- The running surface of a drive wheel on an indoor transport robot.
- Datum: the wheel's axis, 90 mm above the floor.
- Hub: iron rim 144 mm in diameter and 50 wide. In its middle stands a ridge 166 mm in diameter and 40 wide, with its edges bevelled by 1 mm.
- Load: up to 2.3 kN on the wheel, 1.5 m/s, 100 N m of peak torque. The robot also turns on the spot, which scrubs the tread sideways.
- Floor: dry, dusty concrete with 8 mm sills, 5 to 35 °C.
- The wheel arch leaves a radius of 107 mm.
- Must grip when braking and mustn't flatten when parked under load.
- 600 a year.

Grip, scrubbing and long parking under load call for a hard, tough elastomer. I take polyurethane of 93 Shore A, injected straight onto the blasted and primed hub, so there is no fit to work loose.

The axle height sets the outside at 180 mm, and the rim sets the width at 50. Over the ridge the tread is only 7 mm thick: a thin layer squashes less and rolls more easily than the full 18 mm beside it.

The tyre wraps the ridge with 5 mm side walls. When the wheel scrubs, the ridge holds the tyre sideways by shape, and the bond isn't left to do it alone. Peak torque puts only 100 N m / 83 mm over about 19,800 mm², 0.06 MPa, on the bond at the ridge.

Both outer edges are rounded to 5 mm, so that a sill doesn't chip them.

The model, in build123d:

```python
"""Tyre. Polyurethane, 93 Shore A, moulded onto the hub.

The wheel's axis is z, which points away from the robot; z = 0 is the hub's mounting face, HUB_IN from the tyre's inner side.
"""

from build123d import *

ON_BASE = (Align.CENTER, Align.CENTER, Align.MIN)
WHEEL_D = 180
WHEEL_W = 50
HUB_D = 144
HUB_IN = 24
TREAD_T, TYRE_SIDE = 7, 5  # the tyre wraps a ridge on the hub


def turned(profile):
    """A solid of revolution about z from (radius, z) corners."""
    with BuildPart() as part:
        with BuildSketch(Plane.XZ):
            Polygon(*profile, align=None)
        revolve(axis=Axis.Z)
    return part.part


HUB_OUT, RIDGE_R = WHEEL_W - HUB_IN, WHEEL_D / 2 - TREAD_T
RIDGE = [(HUB_D / 2, TYRE_SIDE - HUB_IN), (RIDGE_R - 1, TYRE_SIDE - HUB_IN), (RIDGE_R, TYRE_SIDE + 1 - HUB_IN),
         (RIDGE_R, HUB_OUT - TYRE_SIDE - 1), (RIDGE_R - 1, HUB_OUT - TYRE_SIDE), (HUB_D / 2, HUB_OUT - TYRE_SIDE)]

with BuildPart() as tyre:
    with Locations((0, 0, -HUB_IN)):
        Cylinder(WHEEL_D / 2, WHEEL_W, align=ON_BASE)
    fillet(tyre.edges().filter_by(GeomType.CIRCLE), 5)
    Hole(HUB_D / 2)
    add(turned(RIDGE), mode=Mode.SUBTRACT)

result = tyre.part
```
